A robot joint's angle is read from a ring on a rotating cable tube, and its motor's from a ring on the motor shaft; this piece holds the reader of both still and centred on that tube. It rests on four spacers with M4 threads, on a 116 mm circle at 60°, 120°, 240° and 300°; their tops are z = 0. The tube ends in a 30 × 37 × 4 ball bearing whose outer ring reaches from z = -1.5 to 2.5, and which can push sideways with 200 N. The reader board hangs underneath on two M3 screws on Ø89, at 45° and 225°, and its Ø37.04 bore fits round that outer ring. Another plate lies at z = 5.5 and must not be touched. The joint must keep its zero when parts above are removed. Two joints in each of 60 arms a year use it.

There are only 5.5 mm to the next plate, so this is a flat disc of 4.76 mm sheet, which leaves 0.74 mm. Screw heads can't stand proud, so the four M4 are countersunk a little below the surface. They also place the disc, and nothing above shares them, so the zero stays put.

The blank is laser cut from 5052-H32, Ø128, just enough to surround the countersinks. The bearing's seat needs more accuracy than a laser gives, so it is milled: Ø37.02 and 2.8 mm deep, with a Ø35 opening that leaves a lip above the bearing. At 200 N over 37 × 2.5 mm the seat sees 2 MPa.

The M3 screws hold the reader but don't centre it. The bearing's outer ring does: it stands 1.5 mm out of the seat, into the reader board's bore, so the reader is centred on the tube itself. The two M3 threads for the board go right through.

The model, in OpenSCAD:

```openscad
// Large encoder plate. Carries the encoder reader and the cable tube's bearing, which centres the two on each other.
// Countersunk screws of its own hold and place it, so that the joint keeps its zero when cap or board come off.
// The drive board stands on a heat sink of its own.

$fn = 192;
eps = 0.5;

PLATE_T = 4.76;
HEAD_SINK = 0.4;
SEAT_PLAY = 0.02;
READER_SCREW = 3;
TUBE_BEARING_SEAT = 2.8;  // from this plate's underside
CORNER_ANGLE = 45;
SPACER_ANGLES = [60, 120, 240, 300];
CLEARANCE = 4.5;
SUNK_HEAD = 8.96;  // ISO 10642

tube_bearing = [30, 37, 4];
track_d = 80;
spacer_pcd = 116;
plate_d = 128;

module through(d, depth) {
    translate([0, 0, -eps])
        cylinder(d = d, h = depth + 2 * eps);
}

// The mouth of the hole is at z = 0.
module countersunk(depth) {
    mouth = SUNK_HEAD + 2 * HEAD_SINK;
    rotate_extrude()
        polygon([
            [0, 0.2],
            [mouth / 2 + 0.2, 0.2],
            [CLEARANCE / 2, (CLEARANCE - mouth) / 2],
            [CLEARANCE / 2, -depth - 1],
            [0, -depth - 1]
        ]);
}

module plate_blank() {
    linear_extrude(PLATE_T)
        difference() {
            circle(d = plate_d);
            circle(d = tube_bearing[1] - 2);
        }
}

difference() {
    plate_blank();

    translate([0, 0, -1])
        cylinder(d = tube_bearing[1] + SEAT_PLAY, h = TUBE_BEARING_SEAT + 1);

    for (angle = [CORNER_ANGLE, CORNER_ANGLE + 180])
        rotate([0, 0, angle])
            translate([(track_d + 9) / 2, 0, 0])
                through(READER_SCREW, PLATE_T);

    for (angle = SPACER_ANGLES)
        rotate([0, 0, angle])
            translate([spacer_pcd / 2, 0, PLATE_T])
                countersunk(PLATE_T);
}
```
